- Connects the ends of two neighbouring AA cells in a plastic battery bay and presses on both.
- Datum: the corner between the bay's end wall and its floor.
- Cell axes: 7.5 mm from the floor, 14.8 mm apart.
- Cells: 49.2 to 50.5 mm long. A 50.3 mm cell in mid-bay ends 2.6 mm from the wall.
- The lid closes 15.0 mm from the floor. The floor is 1.6 mm thick and can be shaped to hold the piece. Behind it, 2.8 mm is free up to a circuit board.
- Contact force wanted: 2 to 8 N on any cell.
- Current: up to 3 A.
- Children change the cells often, by hand, from the lid's side.
- Five in each robot, 500,000 a year.

With only 2.6 mm between wall and cell, a coil spring has hardly any travel. A hairpin uses the wall's height instead. One leg lies on the wall, folds over near the lid and returns as an 8.5 mm leaf that leans toward the cell. The rounded fold faces the lid, so a cell slides in over it.

I stamp it from 0.3 mm phosphor bronze, which stays springy and conducts well, and tin it against tarnish. The leaves are 10 mm wide, and the folds have a 0.6 mm inside radius, twice the thickness. I estimate 3 N on the shortest cell and 6 N on the longest, to be tested, for leaves that reach 3.8 mm from the wall when free. For that, the bend between fold and leaf is 78.8°, so that the free leaf leans 11.2°. At 84.8° the leaves would reach only 2.9 mm and miss a 49.2 mm cell by 0.25 mm at each end.

A 9 mm wide bridge along the wall joins the two hairpins: 3 A over 2.7 mm² is 1.1 A/mm². Under each leg a 4 mm tang with small barbs presses into the floor, so no screw or solder is needed.

The part in FreeCAD (millimetres):

```python
"""Cell link. Its origin is in the corner of wall and floor, midway between the two cells; x runs up the wall to the lid, z toward the cells."""

import math
import FreeCAD as App
import Part
from FreeCAD import Vector

DRAFT = 0.6
SLOPE = math.tan(math.radians(DRAFT))
CASE_SEAM = 22.6
CELLS = 6
CELL_L = 50.3
CELL_PITCH = 14.8
BAY, BAY_FLOOR = (55.8, CELLS * CELL_PITCH + 0.6), 16.6
CONTACT_T, CONTACT_W, CONTACT_R, CONTACT_BRIDGE = 0.3, 10, 0.6, 9
CONTACT_ROOT, CONTACT_FOLD, CONTACT_LEAF, CONTACT_LEAD, CONTACT_TURN = 13.9, 0.3, 8.5, 1.2, 50
CONTACT_PRESS, CONTACT_FREE = 0.3, 6  # a leaf partly pressed would stand so far into a 50.3 mm cell; free, it is so many degrees further open
TANG, TANG_L, TANG_BARB, TANG_FUNNEL = 4, 2.6, 0.1, 0.9  # pressed through a funnel into a slit in the bay's floor, where its barbs bite
CONTACT_TAIL = 2.2
CONTACT_X = BAY[0] / 2 - SLOPE * BAY_FLOOR - CONTACT_T
CONTACT_LEAN = math.degrees(math.asin((CONTACT_X - CELL_L / 2 + CONTACT_PRESS - CONTACT_FOLD - 2 * CONTACT_R - CONTACT_T) / CONTACT_LEAF))
CONTACT_BENDS = (90, 90 - CONTACT_LEAN - CONTACT_FREE, CONTACT_TURN)  # of the free shape, as stamped
CONTACT_TAIL_L = CASE_SEAM + 1.4 - BAY_FLOOR


def tang_edge(tail):
    """One edge of a contact's tang from its shoulder, as depth and half width: a barb, and a blunt point or a pointed solder tail."""
    w = TANG / 2
    edge = [(0, w), (TANG_FUNNEL, w), (TANG_FUNNEL, w + TANG_BARB), (TANG_L - 0.6, w)]
    return edge + ([(TANG_L + 0.6, CONTACT_TAIL / 2), (CONTACT_TAIL_L - 1.2, CONTACT_TAIL / 2), (CONTACT_TAIL_L, 0.4)] if tail else [(TANG_L, w - 0.6)])


def direction(angle):
    """Unit vector in the XZ plane, at an angle from x toward z."""
    a = math.radians(angle)
    return Vector(math.cos(a), 0, math.sin(a))


def leaf_side(z, radius):
    """One side of the bent strip, from its root at height z to its tip: the edges and both end points."""
    y = -CONTACT_W / 2
    start, end = Vector(0, y, z), Vector(CONTACT_ROOT, y, z)
    edges = [Part.LineSegment(start, end).toShape()]
    heading = 0
    for angle, length in zip(CONTACT_BENDS, (CONTACT_FOLD, CONTACT_LEAF, CONTACT_LEAD)):
        centre = end + direction(heading + 90) * radius
        middle = centre + direction(heading + angle / 2 - 90) * radius
        heading += angle
        bent = centre + direction(heading - 90) * radius
        tip = bent + direction(heading) * length
        edges += [Part.Arc(end, middle, bent).toShape(), Part.LineSegment(bent, tip).toShape()]
        end = tip
    return edges, start, end


leaves = 2
tail = False

t = CONTACT_T
outer, outer_root, outer_tip = leaf_side(0, CONTACT_R + t)
inner, inner_root, inner_tip = leaf_side(t, CONTACT_R)
section = Part.Wire(
    outer
    + [Part.LineSegment(outer_tip, inner_tip).toShape()]
    + inner[::-1]
    + [Part.LineSegment(inner_root, outer_root).toShape()]
)
strip = Part.Face(section).extrude(Vector(0, CONTACT_W, 0))

points = [Vector(-x, y, 0) for x, y in tang_edge(tail)] + [Vector(-x, -y, 0) for x, y in reversed(tang_edge(tail))]
tang = Part.Face(Part.makePolygon(points + points[:1])).extrude(Vector(0, 0, t))
leaf = strip.fuse(tang).removeSplitter()

p = leaf.translated(Vector(0, -(leaves - 1) / 2 * CELL_PITCH, 0))
if leaves > 1:
    others = [leaf.translated(Vector(0, (i - (leaves - 1) / 2) * CELL_PITCH, 0)) for i in range(1, leaves)]
    bridge = Part.makeBox(CONTACT_BRIDGE, CELL_PITCH, t, Vector(0, -CELL_PITCH / 2, 0))
    p = p.multiFuse(others + [bridge]).removeSplitter()

result = p
Part.show(result)
```
